A cross beam carries the two rear landing legs of a 4.7 kg quadcopter and ties the bottom of its frame together. Datum: centre of the beam's top face, x across.

The frame tray lies on top and a 1 mm keel plate lies 12 mm below it. Both are screwed to the beam with M3 at x ±20; the screws reach 6 mm in from above and 5 mm from below. The side plates, at x ±33 to ±35, will be notched to suit. Keep within 12 mm fore and aft.

Each leg swings on an M5 screw square to the beam's end. The end face's centre on that axis is at x ±65.9, 4.0 mm down, and the axis rises outward at 22°. The screw reaches 7.6 mm in. In a hard landing each skid pushes up with 200 N at x ±120. We build 100 a year, for outdoor use.

Bending decides this beam. The legs push up at 120 mm and the side plates hold at 34 mm, so everything between the plates sees 200 x 86 = 17.2 N m.

I mill it from 7075-T6 bar, 10 mm wide and the full 12 mm high. The weakest sections are at the M3 holes, where 7 mm of width is left: the modulus is 168 mm³ and the stress 102 MPa, before tray and keel plate help. That leaves a good margin for harder landings.

The ends are cut at 22°, so each leg's washer sits flat and its screw enters square. The M5 threads are 9 mm deep, with 2.5 mm of metal fore and aft and 1.8 mm above them at the end face. One M3 thread runs right through at each position and serves both screws, whose tips stay 1 mm apart.

Five 6 mm cross holes take out weight at mid-height, where bending stress is least.

The part in FreeCAD (millimetres):

```python
"""Rear leg beam."""

import math
import FreeCAD as App
import Part
from FreeCAD import Vector

NOSE_BOSSES = [(9, -137), (22, -218)]
M3 = 3
M5 = 5
PITCH = {3: 0.5, 4: 0.7, 5: 0.8}
LARGE_WASHER_T = 1.2
TRAY_Z = 113
BEAM_W, BEAM_H, BEAM_SCREW, BEAM_HOLE_D, LEG_TAP = 10, 12, 20, 6, 9
TRACK = 240
SPLAY = 22
SKID_D = 5
FOOT_HALF = 4
UPPER_EYE = 116.5
LEG_T = 5
LEG_PIVOT = 119
LEG_JOURNAL_L = 5.2
STRUT_FACE = -LEG_JOURNAL_L / 2 - LARGE_WASHER_T
LEG_FACE = STRUT_FACE - FOOT_HALF - LEG_T / 2


def rod(d, start, way, length):
    return Part.makeCylinder(d / 2, length, start, way)


def drilled(d, start, way, depth):
    """A blind hole that ends in the drill's point."""
    point = Part.makeCone(d / 2, 0, 0.3 * d, start + way * depth, way)
    return rod(d, start, way, depth).fuse(point)


def tapped(start, way, depth, d=M3):
    """A blind thread at its major diameter, with the tap drill running on past it."""
    core = d - PITCH[d]
    return drilled(core, start, way, depth + 4 * PITCH[d]).fuse(rod(d, start, way, depth))


def leg_frame(side, y, up=0, out=0):
    foot = App.Placement(Vector(side * TRACK / 2, y, SKID_D / 2), App.Rotation(Vector(0, 0, 1), 90 - 90 * side))
    splay = App.Placement(Vector(0, 0, 0), App.Rotation(Vector(0, 1, 0), -SPLAY))
    return foot * splay * App.Placement(Vector(out, 0, up), App.Rotation())


def beam_pivot(front):
    """x and z of the pivot's face on a leg beam, whose top is z = 0."""
    at = leg_frame(1, 0, *((UPPER_EYE, STRUT_FACE) if front else (LEG_PIVOT, LEG_FACE))).Base
    return at.x, at.z - TRAY_Z


BEAM_HOLES = [(x, -BEAM_H / 2) for x in (-45, -35, 0, 35, 45)]


def beam_outline(front):
    x, z = beam_pivot(front)
    half = [(x + (z - level) * math.tan(math.radians(SPLAY)), level) for level in (0, -BEAM_H)]
    corners = half + [(-cx, cz) for cx, cz in reversed(half)]
    points = [Vector(cx, -BEAM_W / 2, cz) for cx, cz in corners]
    return Part.Face(Part.makePolygon(points + points[:1]))


def beam_taps(front):
    """For the screws of tray and keel plate and, in front, the nose fairing's."""
    return [side * x for x in (BEAM_SCREW, NOSE_BOSSES[0][0])[:1 + front] for side in (1, -1)]


front = False

(x, z), lean = beam_pivot(front), math.radians(SPLAY)
beam = beam_outline(front).extrude(Vector(0, BEAM_W, 0))
corner_edges = [e for e in beam.Edges if abs(e.BoundBox.YLength - BEAM_W) < 0.01]
beam = beam.makeFillet(1, corner_edges)

for hole_x, hole_z in BEAM_HOLES:
    beam = beam.cut(rod(BEAM_HOLE_D, Vector(hole_x, -BEAM_W / 2, hole_z), Vector(0, 1, 0), BEAM_W))
for at in beam_taps(front):
    beam = beam.cut(rod(M3, Vector(at, 0, 0), Vector(0, 0, -1), BEAM_H))
for side in (1, -1):
    way = Vector(-side * math.cos(lean), 0, -math.sin(lean))
    beam = beam.cut(tapped(Vector(side * x, 0, z), way, LEG_TAP, M5))

result = beam
Part.show(result)
```
